A water valve's disc needs a replaceable ring seal that holds 10 bar from both sides, 11 in test, between -10 and 80 °C. Taking the sealing plane as datum, the disc and a bolted ring form a room 10 mm wide, ±5, that is open outward; the disc's rim is 342 mm across there and the ring's 337. Further in, from 302 to 318 mm diameter, both faces have grooves 2.5 mm deeper, and the room ends at a 302 mm wall. All these faces carry 0.25 mm of epoxy, but the 10 mm holds after coating. The seat is a coated cone, 350 mm across at the datum before its 0.25 mm coat and 14.5° a side, and the seal slides off it at every opening. Yearly need: 600.

Sealing pressure should come from the seal's shape and not from how hard someone tightens the ring. EPDM at 65 Shore A suits water and this temperature range, and moulding gives an endless ring without a joint.

The body is 9.8 mm thick, so it lies free in its 10 mm room. Only a bead on each side, 11.4 mm over both, is squeezed: 1.4 / 11.4 = 12%. The clamp therefore hardly moves the nose.

The nose is round, of 4.9 mm radius, and 351 mm across. Against the coated cone it stands about 0.9 mm in before clamping. A T-head in the two grooves keeps water from pulling the seal out. Its 5 mm heel bears on the coated inner wall, so the seat cannot push the seal back, and the sloping corners beside the heel leave room to bulge.

CAD program (CadQuery, mm):

```python
"""Disc seal. An endless T section with a round nose, two beads and a heel, 65 Shore A; z = 0 is the sealing plane."""

import cadquery as cq

FILM = 0.25  # of the epoxy, 0.19 to 0.38; the pieces are drawn without it
SEAL_D, SEAL_T, SEAL_GAP = 351, 9.8, 10  # as moulded, and its room with the ring bolted home on the disc; the nose then stands 1.2 into the coated seat
SEAL_BEAD_D, SEAL_BEAD_R, SEAL_BEAD_T = 330, 1.5, 11.4  # only a bead on each side is squeezed, so that the clamp hardly moves the nose
SEAL_HEAD_D, SEAL_HEAD_W, SEAL_HEAD_H, SEAL_BULGE = 302, 8, 2.5, 4  # the groove that grips its T, with room to bulge
SEAL_HEEL = 5  # bears on the coated disc, so that the seat cannot push the seal back

head, half, nose = SEAL_HEAD_D / 2, SEAL_T / 2, SEAL_D / 2
shoulder, crest = head + SEAL_HEAD_W - FILM, SEAL_GAP / 2 + SEAL_HEAD_H - FILM
side = [(nose - half, half), (shoulder, half), (shoulder, crest), (head + SEAL_BULGE, crest), (head + FILM, SEAL_HEEL / 2)]

beads = (
    cq.Workplane("XZ")
    .center(SEAL_BEAD_D / 2, 0)
    .slot2D(SEAL_BEAD_T, 2 * SEAL_BEAD_R, 90)
    .revolve(360, (-SEAL_BEAD_D / 2, 0), (-SEAL_BEAD_D / 2, 1))
)
seal = (
    cq.Workplane("XZ")
    .polyline(side + [(r, -z) for r, z in side[::-1]])
    .threePointArc((nose, 0), (nose - half, half))
    .close()
    .revolve(360, (0, 0), (0, 1))
    .union(beads)
)

result = seal
```
